A drawer for a TV stand needs its floor. The box measures 1072 x 310 inside, and all four walls have a groove 6.5 wide and 7 deep. The floor slides in from the front along the side grooves, into the groove of the rear wall; then the front wall closes over it.

A bearer 90 wide runs from front to rear under the middle, level with the lower walls of the grooves. The contents weigh up to 150 N, mostly spread out, and any single heavy object is expected to stand over the bearer.

The buyer fits the floor by hand, without tools. It must not drop out of a groove when it is pushed fully to one side. Dry rooms, 5,000 a year.

Size and fit come from the grooves. At 1085 x 323 the panel enters each by 6.5 and leaves 0.5 at the bottom. Pushed hard to one side, it still has 6 mm in the opposite groove.

A thickness of 6 leaves 0.5 of play for sliding. It is also stiff enough: as a strip across the 310 mm span, with 150 N spread over the whole floor and no help from the bearer, it sags about 1 mm (E = 3000 MPa).

It is cut from white faced MDF sheet as a plain rectangle. The lower edges have a 1 mm chamfer all round, which leads the panel into the grooves. No edge is in sight, so none is banded.

The part in CadQuery (millimetres):

```python
"""Drawer floor."""

import cadquery as cq

WIDTH = 1170
BOARD = 18
BOX_INSIDE_D = 310
FLOOR_T = 6
FLOOR_PLAY = 0.5
FLOOR_LEAD = 1
GROOVE_DEPTH = 7
SLIDE_GAP = 13
OPENING = WIDTH - 2 * BOARD
BOX_W = OPENING - 2 * SLIDE_GAP
BOX_INSIDE_W = BOX_W - 2 * BOARD
FLOOR_LAP = GROOVE_DEPTH - FLOOR_PLAY

result = (
    cq.Workplane("XY")
    .box(BOX_INSIDE_W + 2 * FLOOR_LAP, BOX_INSIDE_D + 2 * FLOOR_LAP, FLOOR_T)
    .faces("<Z")
    .edges()
    .chamfer(FLOOR_LEAD)  # leads it into the grooves
)
```
